Everything that flies in a small caged quadcopter is mounted on this part. Heights are from the cage's seam, z up; -y is the front.

- Four motors, 7.0 × 16 mm, at x, y = (±24.5, ±24.5), tops at z -1.1, shafts up. Users replace them by hand, with the cover off.
- Four brackets screwed on from below, on the diagonals at radius 41.6, against faces at z -6.9; 6.5 N each in a fall.
- A round circuit board, 28.4 mm across, underside at z -10, with screws at (±12, 0). Its tongue, 12 mm wide, reaches y -19 and carries a switch that is worked from the front. A tail, 4 mm wide, reaches y 17.6 at the rear.
- A cover, the program's dome, screwed on at (±8.4, ±17.7), seat at z -5.8. Between the arms on the left and right its skirt comes down to z -8.2.
- A battery 18 × 8 mm and 32 ± 0.5 long under the board, lead at the front, released by a finger from below. Its rear end carries foam 3 mm thick.
- Motor leads, pairs of 0.7 mm wire with plugs, laid in without threading.
- A tail light's lead, a pair of the same wire with a plug, laid in over the rear wall at x -4.6. The board's two power leads, 1.4 mm thick, leave at the front beside the switch and meet the battery's lead outside.
- All screws 1.4 × 5.
- One mould slide at most; 30,000 a year.

Motors and battery must snap in and come out again, so the frame needs a plastic that flexes: polypropylene, injection moulded in one piece.

A tub 21.8 mm wide and 40.4 long, with a round middle of 16.4 mm radius, holds the board. Four 5 mm arms lead to the pods. Each pod's bore is 6.92 mm under its lip, a light press on the can, and three claws catch the can's foot. Slots beside the bore let the mould's steel reach down to form them. Their ledges slope, so a push from above frees the motor.

The arms are open channels underneath, and notches in the tub's edge take the leads from above, so no plug passes a hole. Beyond each pod a sleeve carries the bracket's screw.

Below the tub, two rails, ledges and a strap carry the battery. A tongue 2.2 mm thick springs from the strap; its hook, 3 mm high, stops the cell. The bay opens forward, and the single slide forms its mouth.

The model, in CadQuery:

```python
"""Frame."""

import math
import cadquery as cq

DRAFT = 0.6
SLOPE = math.tan(math.radians(DRAFT))
SHUT_OFF = 3  # draft where the mould's steel slides on steel
WALL = 0.9  # in PP
PLAY, CATCH_PLAY = 0.1, 0.15  # on each side of a moulded fit; behind a catch
SCREW_L = 5
PILOT_D = 1.1
LEAD_PINCH = 0.1
MOTOR_PITCH = 49
ARM_R = MOTOR_PITCH / 2 * 2 ** 0.5
ARMS = (-45, 45, 135, 225)  # angles from +x: front right, rear right, rear left, front left
SPIN = (-1, 1, -1, 1)  # 1: anticlockwise from above
MOTOR_D = 7
MOTOR_L = 16
MOTOR_Z = -1.1  # front face of the can
BODY_R, ROOM_R = 16.4, 14.8  # the body is a ball about the arms' underside; the round room in it
BOX_W, BOX_L, BOX_CORNER = 21.8, 40.4, 1.6
TUB_TOP, BOX_TOP, ARM_FOOT, TUB_FOOT = -3.2, -5.8, -8.2, -13.2
FLOOR_TOP = TUB_FOOT + 1.05
STEP_Y = 14.5  # the dome comes down to BOX_TOP beyond this, and to ARM_FOOT between the arms on either side
ARM_W, ARM_EDGE, ARM_MARK = 5, 1, (19, 1.5, 0.1)  # an ejector's mark on each arm: radius, across, deep
CHANNEL_W, CHANNEL_R = 3.2, 17.1  # cable channel under each arm, open all along
COMB_R, COMB_T, COMB_GAP = 26.5, 0.8, 1.4  # two ribs in it hold the pair
LANE, LANE_W, LANE_H = 3.7, 2.4, 0.8  # the pair is laid into a notch this far beside the arm, which the dome closes
POD_D, POD_EDGE, POD_BORE, POD_MOUTH = 9.4, 0.65, MOTOR_D - 0.08, 4.2  # the bore grips the can under the lip, and opens toward the claws
POD_TOP, CLAW_TOP = MOTOR_Z + WALL, MOTOR_Z - MOTOR_L
POD_FOOT = CLAW_TOP - 1.4
CLAW_W, CLAW_R, CLAW_GRIP = 2.1, 3.1, 1.1
CLAW_RAMP = 0.6  # the claws' ledges slope, so that a thumb pushes a worn motor out
GRIP_R = MOTOR_D / 2 - 0.1  # a pad above each claw springs against the can and keeps it from turning
SLOT_R, SLOT_W = (2.85, 3.85), 2.6
GAP_W, GAP_H = 4.4, 4.5
SLEEVE_TOP, SLEEVE_FOOT, SLEEVE_W, SLEEVE_END = -1.4, -6.9, 4.5, 43.6
SLEEVE_HOLE, SLEEVE_FLOOR = (39.4, SLEEVE_END - WALL, SLEEVE_W - 2 * WALL), -3.5  # from, to, wide
SLEEVE_SCREW = 41.6  # holds the bracket from below
DOME_SCREWS = [(x, y) for x in (8.4, -8.4) for y in (17.7, -17.7)]
BOSS_D = 3.2
DOME_BOSS_R = 1.8  # the dome's bosses run squarely into both walls and fill the box's corners
SWITCH_SLOT = (13, -9.3)  # length, floor; the board's power leads leave through it too
LIGHT_LANE = -4.6  # the light's pair is laid into a notch of the rear wall
BOARD_T = 0.8
BOARD_Z = -10
BOARD_SCREWS, BOARD_BOSS_H = [(12, 0), (-12, 0)], SCREW_L - BOARD_T + 0.5
BOARD_RESTS = [(0, 16.8), (3.5, -17), (-3.5, -17)]
WIRE_D = 0.7
CELL = (18, 32, 8)
PAD_GAP = 2
BAY_W, BAY_H, BAY_WALL = CELL[0] + 0.8, CELL[2] + 0.4, 1.0
BAY_MOUTH, BAY_END, BAY_FLARE = -14, 22.6, 0.4  # the cell slides in from the front, its lead last
CELL_FOOT, CELL_REAR = TUB_FOOT - BAY_H, BAY_END - PAD_GAP
CELL_FRONT = CELL_REAR - CELL[1]
LEDGE_END, LEDGE_W, LEDGE_T = -7, 3.9, 1.3  # two ledges in the mouth and a strap carry it
STRAP, RAIL_H, STOP_H = (8, 14), 4, 7.4  # from, to; the rails are this high between them, and the rear wall this
LATCH_W, LATCH_T, LATCH_TIP = (10, 7), 2.2, -21.5  # a spring tongue on the strap: wide at its root and at its hook; a finger presses its tip down
HOOK_H, HOOK_LAND, HOOK_RAMP, GUSSET = 3, 0.6, 6, 0.9
BAY_FOOT = CELL_FOOT - LATCH_T


def level(z):
    return cq.Workplane("XY", origin=(0, 0, z))


def turned(part, angle):
    return part.rotate((0, 0, 0), (0, 0, 1), angle)


def cone(foot_r, top_r, height):
    """A cone that stands on the origin."""
    return cq.Workplane(obj=cq.Solid.makeCone(foot_r, top_r, height))


def box_block(z0, z1, inset=0.0):
    """The box that runs through the body from front to rear, drafted from z0 toward z1."""
    plan = cq.Sketch().rect(BOX_W - 2 * inset, BOX_L - 2 * inset).vertices().fillet(BOX_CORNER - inset)
    return level(z0).placeSketch(plan).extrude(z1 - z0, taper=DRAFT)


def ball_block(z0, z1):
    """The body's ball between two heights."""
    ball = turned(cq.Workplane("XY").sphere(BODY_R), 90).translate((0, 0, ARM_FOOT))
    return ball.intersect(level(z0).rect(3 * BODY_R, 3 * BODY_R).extrude(z1 - z0))


def tub_room():
    height = TUB_TOP - FLOOR_TOP
    foot_r = ROOM_R - height * math.tan(math.radians(2 * DRAFT))
    return cone(foot_r, ROOM_R, height).translate((0, 0, FLOOR_TOP)).union(box_block(TUB_TOP, FLOOR_TOP, WALL))


def drafted(u0, u1, width, z0, z1, taper=DRAFT):
    """A block from u0 to u1 along x, drafted from z0 toward z1."""
    return cq.Workplane("XY", origin=((u0 + u1) / 2, 0, z0)).rect(u1 - u0, width).extrude(z1 - z0, taper=taper)


def claw_slots():
    """Three slots down a pod's bore, through which the mould forms the claws."""
    top, foot = CLAW_TOP + CLAW_GRIP, CLAW_TOP - CLAW_RAMP
    height = POD_TOP - foot
    claw = (
        cq.Workplane("XZ")
        .polyline([(CLAW_R, foot), (POD_D, foot), (POD_D, top), (GRIP_R, top), (GRIP_R, CLAW_TOP)])
        .close()
        .extrude(CLAW_W / 2, both=True)
    )
    slot = (
        drafted(SLOT_R[0], SLOT_R[0] + POD_D, SLOT_W, POD_TOP, foot)
        .intersect(turned(cone(SLOT_R[1] - SLOPE * height, SLOT_R[1], height), 180).translate((0, 0, foot)))
        .cut(claw)
    )
    return [turned(slot, a).translate((ARM_R, 0, 0)) for a in (0, 120, 240)]


def arm_channel():
    """Open downward from end to end, with a rib on each wall."""
    end = ARM_R - POD_D / 2 - PLAY
    plan = (
        cq.Sketch()
        .push([((CHANNEL_R + end) / 2, 0)])
        .rect(end - CHANNEL_R, CHANNEL_W)
        .reset()
        .push([(COMB_R, side * (COMB_GAP + CHANNEL_W) / 2) for side in (1, -1)])
        .rect(COMB_T, CHANNEL_W, mode="s")
        .reset()
    )
    return level(ARM_FOOT).placeSketch(plan).extrude(TUB_TOP - WALL - ARM_FOOT, taper=DRAFT)


def between_arms():
    """The room for the dome's skirt on either side."""
    apex = (ARM_W / 2 - SLOPE * (TUB_TOP - ARM_FOOT)) * 2 ** 0.5
    return (
        level(TUB_TOP)
        .polyline([(apex, 0), (apex + BODY_R, -BODY_R), (apex + BODY_R, BODY_R)])
        .close()
        .extrude(ARM_FOOT - TUB_TOP, taper=DRAFT)
        .mirror("YZ", union=True)
    )


def lead_notches():
    """Open upward, so that no plug has to pass a hole: one beside each arm, one for the light and the switch's slot."""
    lane = drafted(ROOM_R - 2, BODY_R + 0.5, LANE_W, ARM_FOOT, ARM_FOOT - LANE_H, 0)
    light = drafted(-WIRE_D - PLAY, WIRE_D + PLAY, 3, BOX_TOP, BOX_TOP - WIRE_D + LEAD_PINCH, 0)
    length, floor = SWITCH_SLOT
    switch = drafted(-length / 2, length / 2, 3, BOX_TOP + 1, floor)
    return [
        *(turned(lane.translate((0, -hand * LANE, 0)), a) for a, hand in zip(ARMS, SPIN)),
        light.translate((LIGHT_LANE, BOX_L / 2, 0)),
        switch.translate((0, -BOX_L / 2, 0)),
    ]


def mirrored(half):
    """A closed outline from the corners of its right half."""
    return [*half, *((-x, y) for x, y in reversed(half))]


def floor_window():
    """The opening in the floor through which the mould forms the tops of the strap and the latch. It also vents the board."""
    sections = []
    for z in (CELL_FOOT, FLOOR_TOP):
        wall, shut = SLOPE * (z - CELL_FOOT), 0.2 + math.tan(math.radians(SHUT_OFF)) * (z - CELL_FOOT)
        side = BAY_W / 2 + PLAY + wall
        outline = mirrored([
            (LATCH_W[1] / 2 + shut, CELL_FRONT - wall),
            (LATCH_W[0] / 2 + shut, STRAP[0] - shut),
            (side, STRAP[0] - shut),
            (side, STRAP[1] + shut),
        ])
        sections.append(cq.Wire.makePolygon([cq.Vector(x, y, z) for x, y in outline], close=True))
    return cq.Workplane(obj=cq.Solid.makeLoft(sections, True))


def bay_mouth():
    """The way into the bay, as far as the ledges go: it flares toward the front."""
    sections = []
    for y, flare in ((LEDGE_END + 0.3, 0), (CELL_FRONT, 0), (BAY_MOUTH, BAY_FLARE), (-BOX_L, BAY_FLARE)):
        spread = SLOPE * (LEDGE_END + 0.3 - y)
        side, top, foot = BAY_W / 2 + PLAY + spread + flare, TUB_FOOT + spread, CELL_FOOT - spread - flare
        outline = mirrored([(side, foot), (side, top)])
        sections.append(cq.Wire.makePolygon([cq.Vector(x, y, z) for x, z in outline], close=True))
    return cq.Workplane(obj=cq.Solid.makeLoft(sections, True))


def bay():
    """Two rails and the rear wall, which hang under the floor; the ledges and the strap between them."""
    outside = BAY_W + 2 * BAY_WALL
    side = (outside + PLAY) / 2
    corners = mirrored([(side, BAY_MOUTH), (side, BAY_END + BAY_WALL)])
    plan = cq.Sketch().polygon([*corners, corners[0]]).vertices(">Y").fillet(BAY_WALL)
    # the flare's sides cross the rails' sides at CELL_FRONT + 1
    flare = (
        level(ARM_FOOT)
        .polyline(mirrored([(side + BAY_FLARE, BAY_MOUTH), (side - BAY_FLARE, 2 * (CELL_FRONT + 1) - BAY_MOUTH)]))
        .close()
        .extrude(BAY_FOOT - ARM_FOOT, taper=DRAFT)
    )
    inside = turned(drafted(-BOX_L, BAY_END + PLAY / 2, BAY_W + 1.5 * PLAY, BAY_FOOT, ARM_FOOT), 90)
    rail, stop, ledge = TUB_FOOT - RAIL_H, TUB_FOOT - STOP_H, CELL_FOOT - LEDGE_T
    below = (
        cq.Workplane("YZ")
        .polyline([(-BOX_L, BAY_FOOT), (STRAP[0], BAY_FOOT), (STRAP[0], CELL_FOOT), (STRAP[0] - 2, rail),
                   (LEDGE_END + 2, rail), (LEDGE_END, ledge), (-BOX_L, ledge)])
        .close()
        .polyline([(STRAP[1], BAY_FOOT), (BOX_L, BAY_FOOT), (BOX_L, stop), (STRAP[1] + 1.5, stop), (STRAP[1], CELL_FOOT)])
        .close()
        .extrude(outside, both=True)
    )
    strap = cq.Workplane("XY", origin=(0, STRAP[0], BAY_FOOT)).box(
        BAY_W + BAY_WALL, STRAP[1] - STRAP[0], LATCH_T, centered=(True, False, False)
    )
    part = (
        level(ARM_FOOT)
        .placeSketch(plan)
        .extrude(BAY_FOOT - ARM_FOOT, taper=DRAFT)
        .union(flare)
        .cut(inside)
        .cut(below)
        .union(strap)
    )
    for hand in (1, -1):
        x = hand * (BAY_W + BAY_WALL - LEDGE_W) / 2
        part = part.union(
            cq.Workplane("XY", origin=(x, BAY_MOUTH + 0.2, ledge)).box(
                LEDGE_W, LEDGE_END - BAY_MOUTH - 0.2, LEDGE_T, centered=(True, False, False)
            )
        )
    return part


def latch():
    """The spring tongue, with a square hook behind a long ramp; the hook is cored out from below."""
    land, crest = CELL_FRONT - HOOK_LAND, CELL_FOOT + HOOK_H
    corners = mirrored([(LATCH_W[1] / 2 - 0.6, LATCH_TIP), (LATCH_W[1] / 2, CELL_FRONT), (LATCH_W[0] / 2, STRAP[0])])
    plan = cq.Sketch().polygon([*corners, corners[0]]).vertices("<Y").fillet(1.5)
    core = (
        cq.Workplane("YZ")
        .polyline([(land - HOOK_RAMP, BAY_FOOT), (land - 1, BAY_FOOT), (land - 1.2, crest - LATCH_T - 0.6)])
        .close()
        .extrude(LATCH_W[1] / 4, both=True)
    )
    # gussets lead the strap's twist into the rails
    gussets = (
        cq.Workplane("XZ", origin=(0, STRAP[0], 0))
        .polyline([(BAY_W / 2 - GUSSET, CELL_FOOT), (BAY_W / 2 + 0.3, CELL_FOOT), (BAY_W / 2 + 0.3, CELL_FOOT + GUSSET + 0.3)])
        .close()
        .extrude(STRAP[0] - STRAP[1])
        .mirror("YZ", union=True)
    )
    return (
        cq.Workplane("YZ")
        .polyline([(LATCH_TIP, BAY_FOOT), (STRAP[0], BAY_FOOT), (STRAP[0], CELL_FOOT), (CELL_FRONT, CELL_FOOT),
                   (CELL_FRONT - SLOPE * HOOK_H, crest), (land, crest - PLAY), (land - HOOK_RAMP, CELL_FOOT - PLAY),
                   (LATCH_TIP, CELL_FOOT - 3 * PLAY)])
        .close()
        .extrude(LATCH_W[0], both=True)
        .intersect(level(BAY_FOOT).placeSketch(plan).extrude(LATCH_T + HOOK_H))
        .cut(core)
        .union(gussets)
    )


def arm():
    """One arm along +x, with its motor pod and the sleeve for a bracket."""
    r, bore = POD_D / 2, POD_BORE / 2 + SLOPE * (MOTOR_Z - POD_FOOT)
    pod = (
        cq.Workplane(cq.Plane((ARM_R, 0, 0), (-1, 0, 0), (0, 1, 0)))
        .polyline([(0, POD_FOOT), (r - 1.6 * SLOPE * (ARM_FOOT - POD_FOOT), POD_FOOT), (r, ARM_FOOT),
                   (r - SLOPE * (POD_TOP - ARM_FOOT), POD_TOP), (0, POD_TOP)])
        .close()
        .revolve(360, (0, 0), (0, 1))
        .edges(">Z")
        .fillet(POD_EDGE)
    )
    beam = drafted(ROOM_R - 1, ARM_R - 2, ARM_W, ARM_FOOT, TUB_TOP).edges("|X and >Z").fillet(ARM_EDGE)
    mark = cq.Workplane("XY", origin=(ARM_MARK[0], 0, TUB_TOP)).circle(ARM_MARK[1] / 2).extrude(-ARM_MARK[2])
    screw = cone(PILOT_D / 2 - 0.02, PILOT_D / 2 + 0.02, SLEEVE_FLOOR - SLEEVE_FOOT)
    part = (
        pod.union(beam)
        .cut(mark)
        .union(drafted(ARM_R + 2, SLEEVE_END, SLEEVE_W, SLEEVE_FOOT, SLEEVE_TOP))
        .cut(drafted(*SLEEVE_HOLE, SLEEVE_TOP, SLEEVE_FLOOR))
        .cut(screw.translate((SLEEVE_SCREW, 0, SLEEVE_FOOT)))
        .cut(turned(cone(bore, POD_BORE / 2, MOTOR_Z - POD_FOOT), 60).translate((ARM_R, 0, POD_FOOT)))
        .cut(cone(POD_MOUTH / 2, POD_MOUTH / 2 + 0.05, WALL).translate((ARM_R, 0, MOTOR_Z)))
    )
    grip = CLAW_TOP + CLAW_GRIP
    claw = (
        cq.Workplane("XZ")
        .polyline([(SLOT_R[1], POD_FOOT), (SLOT_R[1], grip), (CLAW_R, grip), (CLAW_R, CLAW_TOP - CLAW_RAMP - PLAY),
                   (bore + 0.05, POD_FOOT)])
        .close()
        .extrude(CLAW_W / 2, both=True)
    )
    gap = drafted(-r - 1, -2, GAP_W, POD_FOOT, POD_FOOT + GAP_H, SHUT_OFF)
    for a in (0, 120, 240):
        part = part.union(turned(claw, a).translate((ARM_R, 0, 0)))
        part = part.cut(turned(gap, a).translate((ARM_R, 0, 0)))
    for slot in claw_slots():
        part = part.cut(slot)
    return part


def make_frame():
    one_arm, channel = arm(), arm_channel()
    frame = (
        ball_block(TUB_FOOT, TUB_TOP)
        .union(box_block(ARM_FOOT, TUB_TOP))
        .union(box_block(ARM_FOOT, TUB_FOOT))
        .union(bay())
        .cut(between_arms())
    )
    steps = [(0, side * (STEP_Y - CATCH_PLAY + 5)) for side in (1, -1)]
    frame = frame.cut(level(BOX_TOP).pushPoints(steps).rect(BOX_W + 1, 10).extrude(5))
    for a in ARMS:
        frame = frame.union(turned(one_arm, a))
    frame = frame.cut(tub_room())
    for a in ARMS:
        frame = frame.cut(turned(channel, a))
    for opening in [*lead_notches(), floor_window(), bay_mouth()]:
        frame = frame.cut(opening)
    frame = frame.union(latch())

    r = DOME_BOSS_R
    corners = (
        cq.Sketch()
        .push([(x + math.copysign(r, x), y + math.copysign(r, y)) for x, y in DOME_SCREWS])
        .rect(4 * r, 4 * r)
        .reset()
        .vertices()
        .fillet(r)
    )
    bosses = level(FLOOR_TOP).placeSketch(corners).extrude(BOX_TOP - FLOOR_TOP, taper=DRAFT)
    frame = frame.union(bosses.intersect(box_block(FLOOR_TOP, BOX_TOP, WALL / 2)))
    pilot = cone(PILOT_D / 2 - 0.03, PILOT_D / 2 + 0.03, SCREW_L)
    for x, y in DOME_SCREWS:
        frame = frame.cut(pilot.translate((x, y, BOX_TOP - SCREW_L)))

    rests = level(FLOOR_TOP).pushPoints(BOARD_RESTS).circle(0.7).extrude(BOARD_Z - FLOOR_TOP)
    board_bosses = level(BOARD_Z).pushPoints(BOARD_SCREWS).circle(BOSS_D / 2).extrude(-BOARD_BOSS_H)
    # ties the boss to the rail
    ties = (
        level(TUB_FOOT)
        .pushPoints(BOARD_SCREWS)
        .rect(BOSS_D + 0.4, BOSS_D - 1)
        .extrude(-(BOARD_BOSS_H + TUB_FOOT - BOARD_Z))
    )
    board_pilots = level(BOARD_Z).pushPoints(BOARD_SCREWS).circle(PILOT_D / 2).extrude(-BOARD_BOSS_H)
    return frame.union(rests).union(board_bosses).union(ties).cut(board_pilots)


result = make_frame()
```
